- Purpose: keep a separate feeder stand at its distance from the main frame. Two ties, one above the other, share the work.
- The frame offers a vertical face. The stand's post is a 76.2 mm square tube in front of it, with a gap of 61 mm between them.
- Datum: the corner line where the plane of the post's side meets the frame's face.
- On the frame: two M6 threads, 32 mm from the datum, 24 mm apart vertically.
- On the post's side: two M6 threads on one level, 87 and 111 mm from the frame's face.
- Load: 500 N pulling stand and frame apart, taken by one tie alone.
- Both structures are painted steel, indoors. 40 ties a year.

Two faces at right angles call for a folded angle. A flat blank is laser cut with all its holes and bent once, in 5 mm mild steel S235 with a 6 mm inside radius, then painted.

The foot is 44 mm long, and the arm along the post 123 mm, which leaves 12 mm beyond the last screw. The width of 48 mm leaves 12 mm outside the frame's two screws. The 6.6 mm holes take up small errors between stand and frame.

A pull tries to open the fold. With 500 N at 29.5 mm from the frame's screws, the moment is 14.8 N m. Through the two holes the foot's section modulus is (48 − 13.2) × 5² / 6 = 145 mm³, so it sees 102 MPa, less than half the yield strength. At 3 mm it would see about 290 MPa, above the 235 MPa yield.

The model, in build123d:

```python
"""Stand tie. The datum line is the y axis, vertical in use, with y = 0 at the middle of the tie's width.
The foot lies on the frame's face at z = 0, and the arm on the post's side at x = 0."""

from build123d import *

TIE_BOLTS = (87, 111)
SHEET, BEND = 2, 2                              # defaults of panel and flange; this tie gives its own 5 and 6
BRACKET_T, BRACKET_R, BRACKET_W, BRACKET_FOOT, BRACKET_HOLE, BRACKET_PITCH = 5, 6, 48, 44, 32, 24
CLEAR = {3: 3.4, 4: 4.5, 5: 5.5, 6: 6.6, 8: 9, 10: 11}
X = Vector(1, 0, 0)
Z = Vector(0, 0, 1)
CUT = Mode.SUBTRACT


def aim(at, towards):
    """A place at a point, with its z axis that way."""
    return Plane(origin=at, z_dir=towards).location


def slot(a, b, width, plane=Plane.XY):
    a, b = Vector(a), Vector(b)
    with BuildSketch(plane) as s:
        SlotCenterPoint((a + b) / 2, b, width)
    return s.sketch


def rod(d, spots, towards, length, mode=Mode.ADD):
    with Locations(*[aim(s, towards) for s in spots]):
        Cylinder(d / 2, length, align=(Align.CENTER, Align.CENTER, Align.MIN), mode=mode)


def drill(d, spots, towards, depth):
    rod(d, spots, towards, depth, CUT)


def panel(corners, side, t=SHEET):
    """A flat of sheet on these corners, with its thickness toward side. Gives the face that it stands on."""
    face = Face(Wire.make_polygon([Vector(c) for c in corners]))
    face = face if face.normal_at().dot(Vector(side)) > 0 else -face
    extrude(face, t, dir=face.normal_at())
    return face


def flange(face, a, b, angle, shape, t=SHEET, r=BEND):
    """A bend at the edge a-b of a panel, toward its thickness if the angle is positive, and the flat beyond it.
    shape: the flat's length, or its other corners from b round to a, which are dropped onto it."""
    a, b, up = Vector(a), Vector(b), face.normal_at()
    out = up.cross(b - a).normalized()
    out = -out if face.is_inside((a + b) / 2 + out * 0.5, 0.01) else out
    centre = a + up * (t + r if angle > 0 else -r)
    axis = Axis(centre, out.cross(up) * (1 if angle > 0 else -1))
    revolve(Face(Wire.make_polygon([a, b, b + up * t, a + up * t])), axis, abs(angle))
    a, b = (centre + (v - centre).rotate(axis, abs(angle)) for v in (a, b))
    up, out = up.rotate(axis, abs(angle)), out.rotate(axis, abs(angle))
    rest = [Vector(c) - up * (Vector(c) - a).dot(up) for c in shape] if isinstance(shape, list) else [b + out * shape, a + out * shape]
    return panel([a, b, *rest], up, t)


height = TIE_BOLTS[1] + 12
holes = [(0, z) for z in TIE_BOLTS]
foot = BRACKET_FOOT
foot_holes = None
play = 0

w, start = BRACKET_W / 2, BRACKET_T + BRACKET_R
with BuildPart() as p:
    sole = panel([(start, -w), (foot, -w), (foot, w), (start, w)], Z, BRACKET_T)
    flange(sole, (start, -w), (start, w), 90, height - start, BRACKET_T, BRACKET_R)
    drill(CLEAR[6], foot_holes or [(BRACKET_HOLE, s * BRACKET_PITCH / 2) for s in (-1, 1)], Z, BRACKET_T)
    if play:
        for y, z in holes:
            extrude(slot((y, z - play), (y, z + play), CLEAR[6], Plane.YZ), BRACKET_T, mode=CUT)
    else:
        drill(CLEAR[6], [(0, y, z) for y, z in holes], X, BRACKET_T)

result = p.part
```
